Design the piece that houses the spring pack in the clamped column of a surge arrester and joins the pack to the ceramic blocks. Distances start at its face towards the blocks.

1. At 0 it bears on a flat disc 42 mm across. At 17.5 mm lies the flat face of an electrode, also 42 mm across.
2. The pack stands on that electrode: 13.4 mm high as fitted, 13.0 with its springs flat, and guided by washers 32 mm across.
3. Two copper straps pass the pack on opposite sides. Each is 13 mm wide and reaches 18.6 mm from the axis.
4. A thin sleeve of 42 mm bore is shrunk round the outside, and tape is wound over it. The piece must back the sleeve all round.
5. It carries 7.4 kN and 10 kA surges, and must stop the springs from being pressed past flat.

We need 20,000 a year.

Current and clamp force both pass through this piece, so it is aluminium 6061-T6, turned and bored from bar and then milled.

The fitted pack leaves 4.1 mm for a solid floor. The pocket is 13.0 mm deep, exactly the height of the flat pack, and the piece is 17.1 mm high. Its rim therefore stands 0.4 mm off the electrode in service and meets it when the springs go flat.

The pocket's bore is 32.2 mm, which guides the 32 mm washers with 0.2 mm of play, and a 0.5 mm chamfer leads them in. Two opposite bays, 20 mm wide, clear the straps. They reach 20 mm from the axis and stop there, so 1 mm of wall still closes the rim behind the sleeve. Bays cut right through would leave the sleeve unsupported under the tape. Their 3.5 mm corners suit a 7 mm end mill.

The part in OpenSCAD (millimetres):

```openscad
// Spacer.

$fn = 96;

HEIGHT = 153;
COLUMN_D = 42;
BLOCKS = 3;
BLOCK_H = 24;
DISC_T = 0.5;
SINK_H = 4.5;
CHAMFER = 0.5;
SHIM_T = 1.5;
ELECTRODE_H = 25;
SPRING_T = 1.75;
SPRING_FREE = 2.45;
SPRING_SQUEEZE = 0.5;
SPRING_H = SPRING_FREE - SPRING_SQUEEZE;
WASHER_D = 32;
WASHER_T = 2;
PACK_H = 2 * (WASHER_T + SPRING_T + SPRING_H);
SHUNT_T = 0.5;
PACK_Z = ELECTRODE_H + 2 * SHUNT_T;
POCKET_D = WASHER_D + 0.2;
POCKET_DEPTH = 2 * WASHER_T + 4 * (SPRING_T + SHUNT_T);
BAY_D = 40;
BAY_W = 20;
BAY_R = 3.5;
CELL_H = BLOCK_H + 2 * DISC_T;
CELLS_Z = HEIGHT - ELECTRODE_H - BLOCKS * CELL_H - (BLOCKS - 1) * SINK_H;
SHIM_Z = CELLS_Z - SHIM_T;
SPACER_H = SHIM_Z - (PACK_Z + PACK_H + 2 * SHUNT_T) + POCKET_DEPTH;
eps = 0.01;

module slice_of_column(height, edge) {
    r = COLUMN_D / 2;
    rotate_extrude()
        polygon([
            [0, 0], [r - edge, 0], [r, edge],
            [r, height - edge], [r - edge, height], [0, height]
        ]);
}

module bays() {
    offset(r = BAY_R) offset(delta = -BAY_R)
        intersection() {
            circle(d = BAY_D);
            square([COLUMN_D, BAY_W], center = true);
        }
}

module spacer() {
    difference() {
        slice_of_column(SPACER_H, CHAMFER);

        translate([0, 0, SPACER_H - POCKET_DEPTH]) {
            cylinder(d = POCKET_D, h = POCKET_DEPTH + eps);
            linear_extrude(POCKET_DEPTH + eps) bays();
        }

        // pocket rim chamfer
        translate([0, 0, SPACER_H - CHAMFER])
            cylinder(
                r1 = POCKET_D / 2,
                r2 = POCKET_D / 2 + CHAMFER + eps,
                h = CHAMFER + eps
            );
    }
}

spacer();
```
